- Drives the tilt of a jet nozzle and must hold it still with the motor off.
- Mates with a bronze worm wheel: module 1, 25 teeth, 12 mm wide, for a single right-hand start. The axes are 18.6 mm apart.
- Datum: the point of the worm's axis that is nearest to the wheel's axis; heights run along the worm's axis, with the motor on the minus side.
- Two bearings of 8 × 16 × 5 mm sit on the motor's side only, with their lower faces at −34 and −21; the other end has no support.
- The motor's tang is 2.96 mm wide and reaches up to −37.
- The worm is screwed past the wheel at assembly, through a 14.4 mm way.
- Peak torque at the wheel: 5 N m. Grease-packed.
- Needed: 60 a year.

Holding without power asks for a small lead angle. With a pitch diameter of 12 mm and a lead of 3.15 mm it is 4.8°, so friction above 0.084 locks the drive.

At 5 N m the wheel pushes along the worm with 5000 / 12.5 = 400 N and away from it with about 145 N. With bearings on one side only, the 8 mm shaft bends at its shoulder: (145 × 16 + 400 × 6) / 50 = 94 MPa. That is moderate for hardened stainless 420, which also runs well against bronze.

The thread is 14 mm outside and 16 mm long, and it passes through the 14.4 mm way. It is cut with a form tool on the lathe; the worm is then hardened, ground and polished. A shoulder and a circlip groove hold the bearings, and a slot 4.5 mm deep takes the tang. The inside corners are sharp and raise the stress locally, which I accept at this load.

CAD program (build123d, mm):

```python
"""Worm. Single start, right-handed; at z = 0 its groove faces -x."""

import math
from build123d import *

SHAFT_CLIPS = {8: (7.6, 0.8), 10: (9.6, 1), 12: (11.5, 1), 20: (19, 1.2)}  # DIN 471: groove, thickness
SLIDE = 0.03  # taken off a shaft that slides into an H7 bore
BOND = 0.02  # taken off a seat that holds a bearing with retaining compound
WORM_MODULE = 1
WORM_PD = 12
WORM_LEAD = 3.15
WORM_L = 16
WORM_BEARINGS = [-21, -34]  # lower face of each
WORM_END, TANG_W, TANG_DEPTH = -41, 3, 4.5
UP = (Align.CENTER, Align.CENTER, Align.MIN)


def tan(degrees):
    return math.tan(math.radians(degrees))


def shaft(start, *steps, way=-1):
    """(diameter, z) along a turned face. A step is its diameter and where it ends, then the chamfers at its start and end."""
    points = []
    for d, end, first, last in ((*step, 0, 0)[:4] for step in steps):
        points += [(d + 2 * way * first, start), (d, start + first)] if first else [(d, start)]
        points += [(d, end - last), (d + 2 * way * last, end)] if last else [(d, end)]
        start = end
    return [p for p, before in zip(points, [None] + points) if p != before]


def half_section(outside, inside=None):
    inside = inside or [(0, outside[0][1]), (0, outside[-1][1])]
    with BuildSketch(Plane.XZ) as section:
        Polygon(*[(d / 2, z) for d, z in outside + inside[::-1]], align=None)
    return section.sketch


WORM_OD, WORM_ROOT = WORM_PD + 2 * WORM_MODULE, WORM_PD - 2.5 * WORM_MODULE
WORM_GAP = WORM_LEAD / 2 - 2.5 * WORM_MODULE * tan(20)  # width of the groove's floor; the backlash comes off the wheel
WORM_OUT = shaft(WORM_END, (8 - SLIDE, WORM_BEARINGS[1] - 0.9, 0.3), (SHAFT_CLIPS[8][0], WORM_BEARINGS[1]), (8 - BOND, WORM_BEARINGS[0] + 5),
                 (WORM_ROOT - 0.3, -WORM_L / 2), (WORM_OD, WORM_L / 2))

start, depth = -3.5 * WORM_LEAD, (WORM_OD - WORM_ROOT) / 2 + 0.3
with BuildLine() as turn:
    Helix(WORM_LEAD, WORM_LEAD, WORM_PD / 2, center=(0, 0, start))
with BuildSketch(Plane.XZ) as groove:
    Polygon(*[(WORM_ROOT / 2 + out, start + side * (WORM_GAP / 2 + out * tan(20))) for out, side in ((0, -1), (depth, -1), (depth, 1), (0, 1))], align=None)
one_turn = sweep(groove.sketch, turn.line, is_frenet=True)
with BuildPart() as worm:
    revolve(Rotation(0, 0, 90) * half_section(WORM_OUT), Axis.Z)
    for k in range(7):
        add(Location((0, 0, k * WORM_LEAD)) * one_turn, mode=Mode.SUBTRACT)
    with Locations((0, 0, WORM_END)):  # slot for the motor's tang
        Box(WORM_OD, TANG_W, TANG_DEPTH, align=UP, mode=Mode.SUBTRACT)

result = worm.part
```
